- The left hand of a toy robot: a closed fist with visible fingers and thumb.
- It plugs into a cross-shaped hole in the forearm, made for 4.8 mm axles with 1.8 mm ribs. The hole runs through 7.4 mm of material.
- Datum: the hole's axis, where it leaves the forearm's front face. From there the hand points forward, dropped by 23 degrees and turned inward by 26.
- It must not twist in the hole, and a child can pull it off and push it on.
- It holds upright accessories by a 3.2 mm bar. The heaviest weighs 10 g.
- Indoor toy, handled roughly.
- 50,000 a year.

Hand and plug are one ABS moulding, so there is no joint to work loose. The peg repeats the axle's cross profile, which stops it from twisting, and leaves the wrist at the two angles asked for. It fills about 6 mm of the forearm's 7.4 mm along its axis.

The bar goes through a 3.2 mm hole behind the finger joints, some 24 mm from the forearm. Ten grams there put only 0.098 N x 24 mm = 2.4 N mm on the peg.

The fist is about 30 mm long and 17 mm high. Three V-shaped grooves, about 1 mm deep, divide it into four fingers of 4.3 mm, and a 5 mm thumb lies over them. A solid block of this size would sink, so the palm has a pocket of about 13 x 8 mm, and a second hollow runs along the top from the wrist to the bar's hole. Beside the bar's hole and at the wrist some 5 mm of solid plastic remain, more than the 3.5 mm or so that ABS takes well, so slight sink marks can still show there.

The parting follows the finger joints and then the slanted peg. Side cores form the bar's hole and the upper hollow.

CAD program (build123d, mm):

```python
"""Fist left. X runs along the hand, Y up and Z toward the palm; the origin lies on the hole's axis, 2 mm in front of the forearm's face."""

import math
from build123d import *

U = 8
AXLE = 4.8
AXLE_RIB = 1.8
DRAFT = 0.7
FIST_DROP, FIST_YAW, FIST_TAPER, WRIST_GAP, PEG_LONG = 23, 26, 2, 2, 7.5
FIST_MIDDLE, FINGER, FINGER_GAP, FINGER_DEEP = -1.5, 4.3, 1.2, 1.4
KNUCKLE, FINGER_JOINT, FINGER_TIP = (22.5, 7.8), (28.5, 0), (22, -5)  # along the hand, and toward its back
FIST_PLAN = [(-2, 3), (3, 5), KNUCKLE, FINGER_JOINT, FINGER_TIP, (6, -4.2), (-2, -2.5)]
FIST_TOP, FIST_BOTTOM = FIST_MIDDLE + 2 * FINGER, FIST_MIDDLE - 2 * FINGER
FIST_SIDE = [(2.4, -10), (-1, 3.8), (14, FIST_TOP), (31, FIST_TOP), (31, FIST_BOTTOM), (16, FIST_BOTTOM), (11, FIST_BOTTOM + 1)]
THUMB, THUMB_ROOT, THUMB_TIP, THUMB_OUT = 5, (10, 2.8), (20, 5), 6
PALM, PALM_AT, PALM_FLOOR = (13, 8.4), (11.5, -3.8), 3
BACK_PLATE, BACK_PLATE_AT = (5, 7), (3.6, -4.2)
HOLLOW_PLAN, HOLLOW_FLOOR = [(2, 2.4), (21.6, 5.2), (25.4, 0.8), (20.6, -2.8), (9, -2.2), (2, -1)], 2.2
GRIP, GRIP_AT = 3.2, (21.8, 1.4)  # it takes the system's 3.2 bar


def step(at, length, angle):
    return at[0] + length * math.cos(math.radians(angle)), at[1] + length * math.sin(math.radians(angle))


def heading(a, b):
    return math.degrees(math.atan2(b[1] - a[1], b[0] - a[0]))


def cross(across=AXLE, rib=AXLE_RIB):
    with BuildSketch() as section:
        Rectangle(U, rib)
        Rectangle(rib, U)
        Circle(across / 2, mode=Mode.INTERSECT)
    return section.sketch


def drafted(wide, long, z0, z1, corner=0.0, at=(0, 0), draft=DRAFT):
    """A block of that size at z0, which narrows toward z1."""
    with BuildPart() as block:
        for z, less in ((z0, 0), (z1, 2 * abs(z1 - z0) * math.tan(math.radians(draft)))):
            with BuildSketch(Plane.XY.offset(z)), Locations(at):
                RectangleRounded(wide - less, long - less, corner - less / 2) if corner else Rectangle(wide - less, long - less)
        loft(ruled=True)
    return block.part


def eased(core, radius, end=-1):
    """A core with the edges of its top rounded, or with end = 0 those of its bottom: its pocket has no sharp corner at the floor."""
    with BuildPart() as rounded:
        add(core)
        fillet(rounded.edges().group_by(Axis.Z)[end], radius)
    return rounded.part


def along_x(x, y=0.0, z=0.0, way=1):
    return Plane((x, y, z), x_dir=(0, 1, 0), z_dir=(way, 0, 0)).location


def along_y(x, y=0.0, z=0.0, way=1):
    return Plane((x, y, z), x_dir=(1, 0, 0), z_dir=(0, way, 0)).location


def wrist(s=-1):
    """Where the hole's axis leaves the forearm's front face, in the right fist (s = -1) or the left (s = 1): X along the peg, toward the hand."""
    return Rot(Z=FIST_DROP) * Rot(Y=s * FIST_YAW) * Pos(X=-WRIST_GAP)


def thumb_groove():
    """The hollow in the top of the fist, from the wrist to the grip hole."""
    with BuildPart() as hollow:
        with BuildSketch(Plane.XZ.offset(-HOLLOW_FLOOR)) as floor:
            Polygon(*HOLLOW_PLAN, align=None)
            fillet(floor.vertices(), 1)
        extrude(amount=U, dir=(0, 1, 0), taper=-DRAFT)
    return hollow.part


def finger_gap():
    """The V between two fingers, from the knuckle round the joint to the tip."""
    with BuildPart() as gap:
        for x, z in (step(KNUCKLE, 2, heading(FINGER_JOINT, KNUCKLE)), FINGER_JOINT, step(FINGER_TIP, 2, heading(FINGER_JOINT, FINGER_TIP))):
            with BuildSketch(Plane.XY.offset(z)):
                Polygon((x - FINGER_DEEP, -0.15), (x + FINGER_DEEP, 0.15 - FINGER_GAP), (x + FINGER_DEEP, FINGER_GAP - 0.15), (x - FINGER_DEEP, 0.15), align=None)
        loft(ruled=True)
    return gap.part


def make_fist_right():
    """Closed hand: four fingers bent at knuckle and joint, a thumb over them, a hollow palm, a grip hole and an axle peg."""
    with BuildPart() as peg:
        extrude(wrist() * along_x(2 * WRIST_GAP) * cross(), -2 * U)
        split(bisect_by=Plane(Rot(Z=FIST_DROP) * along_x(-PEG_LONG)))
    with BuildPart() as thumb:
        with BuildSketch(), Locations(step(THUMB_ROOT, math.dist(THUMB_ROOT, THUMB_TIP) / 2, heading(THUMB_ROOT, THUMB_TIP))):
            SlotCenterToCenter(math.dist(THUMB_ROOT, THUMB_TIP), THUMB, rotation=heading(THUMB_ROOT, THUMB_TIP))
        extrude(amount=-THUMB_OUT, taper=FIST_TAPER)
        fillet(thumb.edges().group_by(Axis.Z)[0], 1.8)
    with BuildPart() as fist:
        with BuildSketch() as side_view:
            Polygon(*FIST_SIDE, align=None)
            fillet(side_view.vertices().sort_by(Axis.X)[:2], 1.5)
        extrude(amount=U + 1, dir=(0, 0, 1), taper=FIST_TAPER)
        mirror(about=Plane.XY)
        with BuildSketch(Plane.XZ) as top_view:
            Polygon(*FIST_PLAN, align=None)
            fillet(top_view.vertices().filter_by(lambda v: v.X > 0), 1.2)
        extrude(amount=2 * U, both=True, mode=Mode.INTERSECT)
        with Locations(*[(0, FIST_MIDDLE + k * FINGER) for k in (-1, 0, 1)]):
            add(finger_gap(), mode=Mode.SUBTRACT)
        add(thumb.part)
        add(peg.part)
        add(eased(drafted(*PALM, -U, PALM_FLOOR, 2, PALM_AT, FIST_TAPER), 1), mode=Mode.SUBTRACT)
        with Locations(Pos(FIST_PLAN[1][0], 0, FIST_PLAN[1][1]) * Rot(Y=-heading(*FIST_PLAN[1:3]))):  # recess in the back of the hand, 0.5 deep
            add(drafted(*BACK_PLATE, 0.1, -0.5, 0.8, BACK_PLATE_AT, 15), mode=Mode.SUBTRACT)
        add(thumb_groove(), mode=Mode.SUBTRACT)
        with Locations(along_y(GRIP_AT[0], z=GRIP_AT[1])):
            Cylinder(GRIP / 2, 3 * U, mode=Mode.SUBTRACT)
    return fist.part


with BuildPart() as fist:
    add(make_fist_right())
    mirror(about=Plane.XY, mode=Mode.REPLACE)

result = fist.part
```
